- Ties the finger group of a prosthetic hand together, 13 mm from the finger pivot, and carries the link that moves the thumb.
- Datum: the index finger's outer face, z = 0, counting inward.
- Stack on the pin: index finger 0 to 4 mm, gear sector 4 to 9, hard link sleeve 9 to 19.5, yoke 19.5 to 21, middle finger 21 to 25. All have 4.02 mm holes.
- The pieces are also pressed on a common hub, one after another, and the pin must line them up as they go on.
- Link: 2.5 mm wide, centred at 12.5 mm; pushes with up to 670 N when the hand is forced open.
- One end takes a thin M4 x 0.5 nut, 2.2 mm high.
- Both ends move just above the frame's edges, under a soft cover.
- Skin moisture and grease.
- 1,000 a year.

The pin is a locating pin and a bolt in one. Its 4 mm shank slips through the 4.02 mm holes, so each piece is set to its angle as it is pressed on. The nut then draws the stack together.

The link loads the pin between sector and yoke, 3.5 mm from one and 7 mm from the other: 670 × 3.5 × 7 / 10.5 = 1,560 N mm. That is 249 MPa in a 4 mm shank, without counting the sleeve's help.

The head is 5.4 mm across and only 0.6 mm thick, to stay low under the soft cover. That is too thin for a socket, so the far end has a slot, 0.6 mm wide and deep, where a blade holds the pin while the nut is turned. This end stands 0.6 mm out of the nut. The thread starts 0.8 mm inside the middle finger, so the nut can pull tight.

Stainless steel 420 resists moisture. The pin is turned from bar on a sliding-head lathe, as it is long and thin: the guide bush steadies it beside the tool, and its end needs no centre hole.

The model, in build123d:

```python
"""Cross pin. Clocks fingers, sector and yoke as they are pressed on the hub; its nut then draws them together, while a blade holds its slot.

z = 0 is the index finger's outer face, under the head. The shank runs inward toward -z, so the brief's depths are negative here."""

from build123d import *

UP = (Align.CENTER, Align.CENTER, Align.MIN)
CUT = Mode.SUBTRACT
LEAD = 0.3  # lead-in chamfer of bores and shaft ends
DIGITS_W = 25
PIN_D, PIN_HEAD_D, PIN_HEAD_T = 4, 5.4, 0.6
PIN_OUT = 2.8
PIN_SLOT = 0.6


def half_section(points):
    """The half section (r, z) of a turned piece."""
    with BuildSketch(Plane.XZ) as sketch:
        Polygon(*points, align=None)
    return sketch.sketch


r, head, end = PIN_D / 2, PIN_HEAD_D / 2, -DIGITS_W - PIN_OUT
with BuildPart() as part:
    revolve(half_section([(0, end), (r - LEAD, end), (r, end + LEAD), (r, 0), (head, 0), (head, PIN_HEAD_T - LEAD), (head - LEAD, PIN_HEAD_T), (0, PIN_HEAD_T)]), Axis.Z)
    with Locations((0, 0, end)):
        Box(PIN_HEAD_D, PIN_SLOT, PIN_SLOT, align=UP, mode=CUT)

result = part.part
```
